One straight member carries both legs of a rescue drone. All positions are from its middle.

- Four clamps, each 10 mm wide, hold it to the aircraft at ±26 and ±41 mm. Their bore is 22 mm. Above and below, each has an M3 screw whose tip must enter the member, so that it can't turn when a skid drags.
- A leg's clamp, also of 22 mm bore, covers 163 to 181 mm on either side.
- A plug will be made to close each end, to suit your section.

The worst landing puts 221 N upward on one foot, 257 mm from the middle. Keep it light; it flies over salt water. We build 100 aircraft a year, with one each.

Bending at the outer aircraft clamp settles this piece: 221 × (257 − 41) mm = 48 N m.

I take carbon-epoxy tube of 22 mm outside with a 1 mm wall, sawn to 362 mm so that it ends flush with the leg clamps. The plain section sees 144 MPa.

The screw tips need 3.1 mm holes through both walls at ±26 and ±41 mm, right where bending is greatest. Without that material the section modulus falls from 331 to 269 mm³, and the stress rises to 177 MPa. At the very edge of a hole, twill with its fibres along and across the tube sees about five times the plain section's stress: 5 × 144 = 720 MPa, against the laminate's 600. The first fibres may break there in the worst landing. So small a hole weakens a laminate less than that peak suggests, but how much less is not proven. That is the weak spot, and it needs a load test before the first flight. If the tube fails it, a 2 mm wall of the same outside brings the peak down to 5 × 83 = 415 MPa.

The holes are drilled in a jig, so that all eight lie in one plane and the legs stand straight. No holes are made under the leg clamps; their lower halves are bonded.

The model, in FreeCAD:

```python
"""Cross tube."""

import FreeCAD as App
import Part
from FreeCAD import Vector

TUBE_D, TUBE_WALL = 22, 1
KEY_HOLE = 3.1  # in a tube, for the tip of the M3 key screw in a clamp's crown
CROSS_L = 362
SADDLE_CLAMPS = (-41, -26, 26, 41)


def tube(d, wall, start, end, holes=()):
    """A tube along z. A hole is (z, diameter, side): through the +x wall (1), the -x wall (-1) or both (0)."""
    base = Vector(0, 0, start)
    part = Part.makeCylinder(d / 2, end - start, base)
    part = part.cut(Part.makeCylinder(d / 2 - wall, end - start, base))
    for z, size, side in holes:
        x = 0 if side == 1 else -d
        length = d if side else 2 * d
        part = part.cut(Part.makeCylinder(size / 2, length, Vector(x, 0, z), Vector(1, 0, 0)))
    return part


result = tube(TUBE_D, TUBE_WALL, -CROSS_L / 2, CROSS_L / 2, [(y, KEY_HOLE, 0) for y in SADDLE_CLAMPS])
Part.show(result)
```
